- Receives torque low down and hands it to a steel pinion fixed in it higher up, over a fixed plastic tower on its own axis.
- Heights from the toothed rim's lower face, in mm.
- Tower: up to 7.4 across, top at 3.05.
- Driving pinion: 11 teeth, module 0.3, 20 degrees, shift +0.45, axis 9.45 away, teeth from -0.35 to 1.45. Ratio 4.64 : 1.
- On that same axis a pinion 7.75 across starts at 1.5, and a wheel 15.75 across starts at 4.9. Both must be cleared.
- Steel pinion: a hard toothed stub 3.58 across and 1.4 long, its lower end at 3.1.
- Torque at stall: 0.19 N m, both ways; 520 rpm at 4.8 V.
- Greased; 100,000 a year.

The tower stands where a flat wheel's web would be, so the wheel becomes a hat: a toothed rim at the bottom, a wall round the tower and a roof that holds the pinion.

The wall has to fit between the tower and the neighbouring pinion. A hollow of 8 mm clears the tower by 0.3 mm, and an outside of 10.4 mm clears the pinion by 0.37, which leaves 1.2 mm of metal. The roof is 1.4 mm thick, the length of the stub, and its 3.5 mm bore is 0.08 under the stub so that the hard stumps bite. The hat ends at 4.5, with 0.4 mm free above.

The 51 teeth carry about 27 N on a 1.1 mm rim, near 200 MPa at the root, which drawn brass bears. Brass also turns quickly, and this shape is mostly turning: hat, rim and bore in one holding, so that they run true together, then the hollow from behind, then hobbing.

The part in FreeCAD (millimetres):

```python
"""Second wheel. Hat-shaped, so that it covers the tower."""

from math import acos, cos, pi, radians, sin, tan

import FreeCAD as App
import Part
from FreeCAD import Vector

LEAD_IN = 0.3
FAST_PLAY = 0.03
WHEEL_2 = (0.3, 51, 0.1, 15.9, FAST_PLAY)
PRESSURE_ANGLE = 20
BORE_EDGE = 0.15
WHEEL_2_T = 1.1
HAT_D = 10.4
HAT_H = 4.5
HAT_BORE = 8
HAT_ROOF = 1.4
HAT_R = 0.6
HAT_FOOT_R = 0.4
STUB_2_D = 3.5


def lead_in(d, z, way, size=LEAD_IN):
    """The cone that breaks the mouth of a bore at height z, which runs up (1) or down (-1) from there."""
    return Part.makeCone(d / 2 + size, d / 2 - size, 2 * size, Vector(0, 0, z), Vector(0, 0, way))


def tooth_gaps(gear, z, height):
    """What the hob takes from a blank; the first tooth points along +X."""
    module, teeth, shift, outside, thinning = gear
    pitch, pressure = module * teeth / 2, radians(PRESSURE_ANGLE)
    base, root, tip = pitch * cos(pressure), pitch + module * (shift - 1.25), outside / 2 + 0.01
    thickness = module * (pi / 2 + 2 * shift * tan(pressure)) - thinning

    def polar(r, a):
        return Vector(r * cos(a), r * sin(a), z)

    def flank(r, side, tooth):
        roll = acos(min(base / r, 1))
        half = thickness / (2 * pitch) + tan(pressure) - pressure - tan(roll) + roll
        return polar(r, 2 * pi * tooth / teeth + side * half)

    start = max(base, root + 0.35 * module)
    radii = (start, (start + tip) / 2, tip)
    edges = []
    for k in range(teeth):
        middle = 2 * pi * k / teeth
        gap = (2 * k + 1) * pi / teeth
        edges += [
            Part.Arc(*[flank(r, -1, k) for r in radii]).toShape(),
            Part.Arc(flank(tip, -1, k), polar(tip, middle), flank(tip, 1, k)).toShape(),
            Part.Arc(*[flank(r, 1, k) for r in reversed(radii)]).toShape(),
            Part.Arc(flank(start, 1, k), polar(root, gap), flank(start, -1, k + 1)).toShape(),
        ]
    toothed = Part.Face(Part.Wire(edges)).extrude(Vector(0, 0, height))
    return Part.makeCylinder(tip + 1, height, Vector(0, 0, z)).cut(toothed)


def circles(shape, r, z):
    """The round edges of radius r at height z."""
    return [
        e for e in shape.Edges
        if isinstance(e.Curve, Part.Circle)
        and abs(e.Curve.Radius - r) < 1e-4
        and abs(e.CenterOfMass.z - z) < 1e-4
    ]


wheel = Part.makeCylinder(WHEEL_2[3] / 2, WHEEL_2_T)
wheel = wheel.fuse(Part.makeCylinder(HAT_D / 2, HAT_H)).removeSplitter()
wheel = wheel.makeFillet(HAT_R, circles(wheel, HAT_D / 2, HAT_H))
wheel = wheel.makeFillet(HAT_FOOT_R, circles(wheel, HAT_D / 2, WHEEL_2_T))
wheel = wheel.cut(Part.makeCylinder(HAT_BORE / 2, HAT_H - HAT_ROOF))
wheel = wheel.cut(Part.makeCylinder(STUB_2_D / 2, HAT_H))
wheel = wheel.cut(lead_in(STUB_2_D, HAT_H, -1, BORE_EDGE))
wheel = wheel.cut(tooth_gaps(WHEEL_2, 0, WHEEL_2_T))

result = wheel.removeSplitter()
Part.show(result)
```
